Behind the right front column of a painting machine, cables and hoses climb from the cabinet to the top, and the air units sit there too; we need the housing for them, 60 a year. The column is two posts 100 mm deep with a 120 mm gap, closed in front by a panel whose regulators have their hose ports 48 mm behind the posts' front faces. Room in height is 135 to 1,215 mm above the floor. Measured from the floor and the gap's middle, the back carries inside a manifold 36 mm deep (0, 570) and two valves (±30, 700), and outside a filter (-20, 640) and a shut-off valve (20, 640), each on two M4 screws 24 mm apart. Two M14 fittings (±14, 280) and two M16 glands (±42, 280) pass through it, and the cable bundle, about 68 × 31 mm, enters at 200 through a rubber edge trim. Hands must reach the units and the panel's nuts, four M5 at (±35, 345) and (±35, 955). Paint mist is about.

A folded channel does it: 1.5 mm DC01, laser cut, two bends, 120 mm wide to fit the gap. It is 1,076 mm tall, 2 mm short of its room at each end.

Its back stands 80 mm behind the posts. Between the regulators' ports and the manifold that leaves 178.5 - 48 - 36 = 94.5 mm for the hoses to turn. The sides reach 15 mm in between the posts and are stitch welded there, so the posts stiffen the thin sheet, and it is coated with the frame.

All openings are in the flat back and come off the laser in one go: a 90 × 70 mm window for the cables, 4.5 mm screw holes, and 14.5 and 16.5 mm holes for fittings and glands. Two 90 × 210 mm hatch openings, centred at 420 and 895 mm, let a hand and a driver in. Four M4 rivet nuts round each hold its cover. As sharp as the laser leaves them, the edges of both hatch openings would cut the hands that reach in, so they are broken by 0.3 mm on both sides before the sheet is folded.

The model, in build123d:

```python
"""Riser. The channel behind the right column. Its back is z = 0, and y is the height above the floor."""

import math
from build123d import *

X, Y, Z = Vector(1, 0, 0), Vector(0, 1, 0), Vector(0, 0, 1)
CUT = Mode.SUBTRACT
CLEAR = {3: 3.4, 4: 4.5, 5: 5.5, 6: 6.6, 8: 9, 10: 11}
RIVET_NUT = {4: (6, 10), 5: (7, 12), 6: (9, 14)}  # hole and length, reduced head
TUBE = 100
FOOT_H, FRAME_TOP = 35, 1315
PLINTH_TOP, BEAM_BOTTOM = FOOT_H + TUBE, FRAME_TOP - TUBE
OPENING = 1600
WIDTH = 2240
X_IN, X_OUT = OPENING / 2, WIDTH / 2
COLUMN_GAP = X_OUT - X_IN - 2 * TUBE
RISER_DEEP, RISER_LAP = 80, 15
WINDOW = (90, 70)
RISER_WINDOW_Z = 200
HATCH = (90, 210)
HATCH_Z = (420, 895)
HATCH_SCREWS = (35, 115)
SHEET = 1.5
EDGE_BREAK = 0.3  # on the edges of the hatch openings, where hands reach in
MANIFOLD_AT, VALVES_AT, AIR_SCREWS = (0, 570), ((-30, 700), (30, 700)), 12  # inside the riser
FILTER_AT, SHUT_OFF_AT = (-20, 640), (20, 640)  # on the riser's back
BULKHEADS_AT, BULKHEAD_D = ((-14, 280), (14, 280)), 14  # air in, air to the paint tank
PAINT_GLANDS_AT, PAINT_GLAND_D = ((-42, 280), (42, 280)), 16  # the paint hoses pass unbroken


def pm(a):
    return (-a, a)


def grid(xs, ys, zs):
    """Every point that these coordinates give; each is a number or several."""
    xs, ys, zs = (v if isinstance(v, (tuple, list)) else (v,) for v in (xs, ys, zs))
    return [(x, y, z) for x in xs for y in ys for z in zs]


def at(point, z=Z, x=None):
    """A place at the point, with its z axis, and its x axis if that matters."""
    return Plane(point, x_dir=x, z_dir=z).location


def slab(xs, ys, zs, mode=Mode.ADD):
    """A block between these coordinates."""
    with Locations((sum(xs) / 2, sum(ys) / 2, sum(zs) / 2)):
        Box(abs(xs[1] - xs[0]), abs(ys[1] - ys[0]), abs(zs[1] - zs[0]), mode=mode)


def rods(points, way, d, length, mode=Mode.ADD):
    """Cylinders that run from the points along the way."""
    with Locations(*[at(p, way) for p in points]):
        Cylinder(d / 2, length, align=(Align.CENTER, Align.CENTER, Align.MIN), mode=mode)


def drill(points, out, d, depth):
    """Holes into a face that looks along out."""
    rods(points, -out, d, depth, CUT)


def prism(shape, plane, amount, mode=Mode.ADD):
    """Extrudes a flat shape, drawn about the origin, from the plane."""
    extrude(plane * shape, amount=amount, dir=plane.z_dir, mode=mode)


def rounded(w, h, r, centre=(0, 0)):
    with BuildSketch(mode=Mode.PRIVATE) as shape:
        with Locations(centre):
            RectangleRounded(w, h, r)
    return shape.sketch


def polygon(points):
    return Face(Wire.make_polygon(points))


def flange(edge, width, angle, flat, t, r=None):
    """Folds a flange on a sheet's edge. The plane edge lies on the underside, x along the edge and y outward; a positive angle folds up.
    flat is a length, or a shape that starts at y = 0. Gives the plane at the flange's far edge."""
    r = r or t
    hinge = Axis(edge.origin + edge.z_dir * (t + r if angle > 0 else -r), edge.x_dir * math.copysign(1, angle))
    revolve(edge * polygon([(-width / 2, 0, 0), (width / 2, 0, 0), (width / 2, 0, t), (-width / 2, 0, t)]), hinge, abs(angle))
    start = Plane(hinge.position + (edge.origin - hinge.position).rotate(Axis((0, 0, 0), hinge.direction), abs(angle)), x_dir=edge.x_dir, z_dir=edge.z_dir.rotate(Axis((0, 0, 0), hinge.direction), abs(angle)))
    if isinstance(flat, (int, float)):
        prism(leaf(width, flat), start, t)
        return Plane(start.origin + start.y_dir * flat, x_dir=start.x_dir, z_dir=start.z_dir)
    prism(flat, start, t)


def leaf(width, length):
    return polygon([(-width / 2, 0), (width / 2, 0), (width / 2, length), (-width / 2, length)])


def rim(point, out, up=Z):
    """The plane of a sheet's edge at the point, for flange()."""
    return Plane(point, x_dir=out.cross(up), z_dir=up)


def air_screws(place):
    return grid([place[0] + x for x in pm(AIR_SCREWS)], place[1], 0)


def hatch_screws(z):
    return grid(pm(HATCH_SCREWS[0]), [z + y for y in pm(HATCH_SCREWS[1])], 0)


low, high, half = PLINTH_TOP + 2, BEAM_BOTTOM - 2, COLUMN_GAP / 2 - 2 * SHEET
with BuildPart() as riser:
    slab(pm(half), (low, high), (0, SHEET))
    for out in (X, -X):
        flange(rim(out * half + Y * (low + high) / 2, out), high - low, 90, RISER_DEEP + RISER_LAP - 2 * SHEET, SHEET)
    prism(rounded(*WINDOW, 10, (0, RISER_WINDOW_Z)), Plane.XY, SHEET, CUT)
    drill([p for place in (FILTER_AT, SHUT_OFF_AT, MANIFOLD_AT, *VALVES_AT) for p in air_screws(place)], -Z, CLEAR[4], SHEET)
    drill([(*place, 0) for place in BULKHEADS_AT], -Z, BULKHEAD_D + 0.5, SHEET)
    drill([(*place, 0) for place in PAINT_GLANDS_AT], -Z, PAINT_GLAND_D + 0.5, SHEET)
    for z in HATCH_Z:
        prism(rounded(*HATCH, 10, (0, z)), Plane.XY, SHEET, CUT)
        drill(hatch_screws(z), -Z, RIVET_NUT[4][0], SHEET)
    hatch_rims = [wire for face in faces() for wire in face.inner_wires() if wire.length > 2 * HATCH[1]]  # on both sides; all other openings are shorter round
    chamfer([edge for wire in hatch_rims for edge in wire.edges()], EDGE_BREAK)

result = riser.part
```
